This is the middle body section of a servo actuator. It holds the stator, carries its heat away and passes thrust from the rear bearings to the nose. All distances run from its front face; the rear face is at 152 mm.

- Stator: 115 mm steel stack from 9 to 99 mm, clocked by a 4 × 12 pin at 89 mm on one side flat. It reacts 20 N m and may run 80 K above the shop.
- Neighbours: 112 mm spigot in front, 116 mm behind, each 6.5 long, with eight M6 screws on a 138 circle and a 4 mm dowel on a 132 circle.
- Outline shared with the neighbours: 154 mm round, four flats 135 apart.
- On top: two connectors at 134 mm, 14.5 either side of centre, each with a 16 mm lead hole and four M3 screws on a 19.8 square.

Axial load is 20 kN, trying to pull the joints apart. IP65. We build 500 a year.

The outline is constant over 152 mm and the middle is empty. Bar would start at 7.6 kg for a 2.6 kg piece, so at 500 a year a private 6063-T6 extrusion earns its die.

All bores are cut in one chucking from the rear, which keeps stator and both spigots on one axis: 116 mm, then 114.85, then 112. The last step is the stator's stop.

The stator seat is 0.15 mm tight. Heated by 130 K the housing grows 23 × 10⁻⁶ × 115 × 130 = 0.34 mm, so the stack drops in. At 80 K in service aluminium outgrows steel by about 0.1 mm, and 0.05 mm of grip remains. The pin fixes the angle.

The thinnest wall is 9.5 mm. At 20 kN the section sees under 4 MPa. The M3 holes stop about 2 mm short of the bore, so they can't leak.

CAD program (build123d, mm):

```python
"""Motor housing."""

import math
from build123d import *

LEAD = 1  # chamfer where a seal, bearing or thread starts
PITCH = {3: 0.5, 4: 0.7, 5: 0.8, 6: 1, 12: 1.75}
TAP_DRILL = {3: 2.5, 4: 3.3, 5: 4.2, 6: 5, 10: 9, 12: 10.2, 16: 14.5}
BODY_D, BODY_AF = 154, 135
FLANGE_T = 12
FRONT_L = 58
HOUSING_L = 152
CARRIER_L = 20
FRONT_X = FLANGE_T
HOUSING_X = FRONT_X + FRONT_L
CARRIER_X = HOUSING_X + HOUSING_L
COVER_X = CARRIER_X + CARRIER_L
TIE_PCD = 138
TIE_M = 6
TIE_ANGLES = [quarter + angle for quarter in (0, 90, 180, 270) for angle in (30, 60)]
FRONT_TAP = 13.5
REAR_TAP = 13.5
FRONT_SPIGOT_D = 112
CARRIER_SPIGOT_D = 116
DOWEL_D = 4
DOWEL_DEPTH = 5.5
DOWEL_PCD = 132
DOWEL_TIGHT = DOWEL_D - 0.02
DOWEL_ANGLES = {FRONT_X: 290, HOUSING_X: 250, CARRIER_X: 290, COVER_X: 250}  # one dowel clocks each joint
STATOR_X = 79
STATOR_D = 115
STACK_L = 90
STATOR_SHRINK = 0.15  # the housing goes on at 150 C; in use it grows 0.1 more than the stator, and stays tight
STATOR_PIN_X = 159
STATOR_PIN_L = 12
SOCKET_X, SOCKET_Y = 204, 14.5
SOCKET_PITCH = 19.8
SOCKET_M = 3
SOCKET_TAP = 6.3
SOCKET_HOLE = 16
DOWN = (Align.CENTER, Align.CENTER, Align.MAX)


def chamfered(outside, bore):
    """Two lists of (diameter, z) or (diameter, z, chamfer), both from front to rear, as (radius, z) with the chamfers drawn."""
    loop = outside + bore[::-1]
    drawn = []
    for before, (d, z, *cut), after in zip(loop[-1:] + loop, loop, loop[1:] + loop[:1]):
        corner = Vector(d / 2, z)
        points = [corner + (Vector(p[0] / 2, p[1]) - corner).normalized() * cut[0] for p in (before, after)] if cut else [corner]
        drawn.append([(p.X, p.Y) for p in points])
    return sum(drawn[:len(outside)], []), sum(drawn[len(outside):], [])[::-1]


def half_section(outside, bore):
    """The sketch that a turned piece is revolved from."""
    outer, inner = chamfered(outside, bore)
    with BuildSketch(Plane.XZ) as section:
        with BuildLine():
            Polyline(*outer, *inner[::-1], close=True)
        make_face()
    return section.sketch


def around(pcd, angles):
    return [(pcd / 2 * math.cos(math.radians(a)), pcd / 2 * math.sin(math.radians(a))) for a in angles]


def on_face(z, way, points):
    """Places at (x, y) on a face that looks forward (-1) or rearward (1)."""
    return [Plane((x, y, z), z_dir=(0, 0, way)).location for x, y in points]


def on_top(points):
    """Places at (x, z) on the top flat."""
    return [Plane((x, BODY_AF / 2, z), z_dir=(0, 1, 0)).location for x, z in points]


def blind_hole(d, depth):
    Cylinder(d / 2, depth, align=DOWN, mode=Mode.SUBTRACT)


def drilled_depth(depth, pitch):
    return depth + 2 * pitch


def tapped_hole(m, depth, pitch=None):
    blind_hole(m, depth)
    blind_hole(TAP_DRILL[m], drilled_depth(depth, pitch or PITCH[m]))


def dowel_hole(joint, z, way, d):
    with Locations(*on_face(z, way, [DOWEL_POINTS[joint]])):
        blind_hole(d, DOWEL_DEPTH)
        if d == DOWEL_TIGHT:  # reamed
            blind_hole(DOWEL_D - 0.2, DOWEL_DEPTH + 1)


def four_flats(width=BODY_AF):
    Box(width, BODY_AF, 4 * HOUSING_L, mode=Mode.INTERSECT)


def side_plane(radius, z, side=1):
    return Plane((side * radius, 0, z), x_dir=(0, 0, 1), z_dir=(side, 0, 0))


TIE_POINTS = around(TIE_PCD, TIE_ANGLES)
DOWEL_POINTS = dict(zip(DOWEL_ANGLES, around(DOWEL_PCD, DOWEL_ANGLES.values())))
SOCKET_CORNERS = [(u * SOCKET_PITCH / 2, v * SOCKET_PITCH / 2) for u in (1, -1) for v in (1, -1)]
SOCKET_POINTS = [(side * SOCKET_Y, SOCKET_X - HOUSING_X) for side in (1, -1)]
SOCKET_SCREW_POINTS = [(x + u, z + v) for x, z in SOCKET_POINTS for u, v in SOCKET_CORNERS]
STATOR_PIN_PLACE = side_plane(BODY_AF / 2, STATOR_PIN_X - HOUSING_X).location


def motor_housing_profile():
    shoulder = STATOR_X - HOUSING_X
    seat_end = shoulder + STACK_L
    bore = [(FRONT_SPIGOT_D, 0, LEAD), (FRONT_SPIGOT_D, shoulder, 0.3), (STATOR_D - STATOR_SHRINK, shoulder), (STATOR_D - STATOR_SHRINK, seat_end),
            (CARRIER_SPIGOT_D, seat_end + 2), (CARRIER_SPIGOT_D, HOUSING_L, LEAD)]
    return [(BODY_D, 0), (BODY_D, HOUSING_L)], bore


with BuildPart() as housing:
    revolve(half_section(*motor_housing_profile()), Axis.Z)
    four_flats()
    with Locations(*on_face(0, -1, TIE_POINTS)):
        tapped_hole(TIE_M, FRONT_TAP)
    with Locations(*on_face(HOUSING_L, 1, TIE_POINTS)):
        tapped_hole(TIE_M, REAR_TAP)
    with Locations(*on_top(SOCKET_POINTS)):
        blind_hole(SOCKET_HOLE, BODY_AF / 4)
    with Locations(STATOR_PIN_PLACE):
        blind_hole(DOWEL_TIGHT, STATOR_PIN_L)
    with Locations(*on_top(SOCKET_SCREW_POINTS)):
        tapped_hole(SOCKET_M, SOCKET_TAP)
    dowel_hole(HOUSING_X, 0, -1, DOWEL_TIGHT)
    dowel_hole(CARRIER_X, HOUSING_L, 1, DOWEL_TIGHT)

result = housing.part
```
